- The bow of a U-lock. It pulls right out of the crossbar and latches when pushed home.
- Datum: the crossbar's axis at y 0, midway between the legs; the bow points to +y.
- Leg sockets: 10 mm bores at x ±30. The right one ends in a 118° cone that starts at y −6.56 and sets the depth.
- Latch: a strip 2.66 mm thick, centred on y 0, crosses both sockets. Its edges wait at x −32.76 and 27.24, and entering legs must push it towards −x against 8 to 14 N.
- Holds a 3 kN pull along y, shared by the legs, without pushing the latch open.
- Must go round an object 40 mm wide and 130 mm long, beyond dials that reach y 12.5.
- Top below y 195; mass below 250 g. A thin sleeve is added later.
- Outdoors; 200,000 a year.

C45 bar, 9.525 mm in diameter, is bent soft to a 30 mm radius, then notched, hardened and zinc plated. It weighs about 220 g. Each leg has 0.24 mm of room per side in its socket, which allows for movement in hardening.

The notches lie on the −x side of both legs. They are 3.8 mm wide and 3.5 mm deep, and the latch enters them by 2 mm. Their shoulders are square, so a pull does not drive the latch sideways. A 1.6 mm root radius eases the stress. Two thirds of the bar, 47 mm², remains: 1,500 / 47 = 32 MPa of direct tension, with bending on top.

A 25° ramp at each tip is 2.5 mm deep at the end, more than the latch's 2 mm reach plus the side play, so the tip always wedges it aside. A 1.5 mm chamfer finds the socket and seats in the cone at y −7.6.

The model, in OpenSCAD:

```openscad
// Shackle. Both legs keep the bar's size; each has a round-bottomed notch and a ramp on its left.

$fn = 96;

LENGTH = 190;
LEG_X = 30;  // half the leg centres, and the radius of the bow
SKIN_D = 11;
ROD_D = 9.525;  // 3/8 inch bar
TIP_END = -7.6;  // the end is measured from the crossbar's axis
TIP_CHAMFER = 1.5;
NOTCH_W = 3.8;
NOTCH_DEPTH = 3.5;
NOTCH_R = 1.6;
RAMP_L = 5.3;  // wedges the bolt aside
RAMP_ANGLE = 25;
PAD_D = 25;
EDGE = 0.3;
BOW_Y = LENGTH - PAD_D / 2 - SKIN_D / 2 - LEG_X;
EPS = 0.01;

module bow() {
    translate([0, BOW_Y, 0])
        rotate_extrude(angle = 180, $fn = 192)
            translate([LEG_X, 0])
                circle(d = ROD_D, $fn = 96);
}

module leg() {
    rotate([-90, 0, 0])
        rotate_extrude()
            polygon([
                [0, TIP_END],
                [ROD_D / 2 - TIP_CHAMFER, TIP_END],
                [ROD_D / 2, TIP_END + TIP_CHAMFER],
                [ROD_D / 2, BOW_Y + EPS],
                [0, BOW_Y + EPS]
            ]);
}

module notch() {
    linear_extrude(height = 2 * ROD_D, center = true)
        offset(r = NOTCH_R)
            square([2 * (NOTCH_DEPTH - NOTCH_R), NOTCH_W - 2 * NOTCH_R], center = true);
}

module ramp() {
    linear_extrude(height = 2 * ROD_D, center = true)
        polygon([
            [-EDGE * tan(RAMP_ANGLE), TIP_END - EDGE],
            [(RAMP_L + EDGE) * tan(RAMP_ANGLE), TIP_END - EDGE],
            [-EDGE * tan(RAMP_ANGLE), TIP_END + RAMP_L + EDGE]
        ]);
}

module shackle() {
    difference() {
        union() {
            bow();
            for (x = [-LEG_X, LEG_X])
                translate([x, 0, 0]) leg();
        }
        for (x = [-LEG_X, LEG_X])
            translate([x - ROD_D / 2, 0, 0]) {
                notch();
                ramp();
            }
    }
}

shackle();
```
